One ring sits at each end of a servo motor's rotor. It keeps the core and its magnets from creeping along the shaft and takes the weight added in balancing.

- Shaft: steel, ground to 50.03 mm.
- Front ring fills the 6.35 mm between a shaft collar and the core.
- Core: 80 mm across. Permanent magnets round it reach from 80.1 to 91.5 mm across, and their ends lie 0.25 mm from the ring.
- The ring must not carry the magnets' flux.
- The rotor is passed through a 94 mm stator bore.
- Top speed 3,000 r/min; about 117 °C.
- Balancing adds material and must not need drilling near the magnets.
- Two a motor, 6,000 a year.

A carbon-steel ring would lead flux round the magnets' ends, so this one is stainless steel 304. Laser cutting from 6.35 mm plate gives the outline and holes without a die, and only the bore is turned.

The bore is 49.97 mm, 0.06 mm smaller than the shaft. Stainless grows about 5 × 10⁻⁶ per kelvin more than the shaft, which costs 50 × 5 × 10⁻⁶ × 97 = 0.024 mm at 117 °C. The ring therefore stays tight. A 0.5 mm chamfer starts it on the shaft.

At 90 mm across, it covers most of the magnets' end faces and clears the stator's bore by 2 mm all round. Twelve 7 mm holes on a 70 mm circle take balancing putty. Each offers 244 mm³ at 35 mm from the axis, and the putty is held against flying outward by the hole's own wall.

The part in CadQuery (millimetres):

```python
"""Balance ring."""

import cadquery as cq

CORE_BORE = 50
CORE_FIT = 0.03
RING_OD, RING_T, RING_FIT, RING_HOLES, RING_HOLE, RING_CIRCLE = 90, 6.35, 0.06, 12, 7, 70

ring = (
    cq.Workplane("XY")
    .circle(RING_OD / 2)
    .circle((CORE_BORE + CORE_FIT - RING_FIT) / 2)
    .extrude(RING_T)
    .faces(">Z")
    .edges(cq.selectors.RadiusNthSelector(0))
    .chamfer(0.5)
    .faces(">Z")
    .workplane(origin=(0, 0, 0))
    .polarArray(RING_CIRCLE / 2, 0, 360, RING_HOLES)  # for balancing putty
    .hole(RING_HOLE)
)

result = ring
```
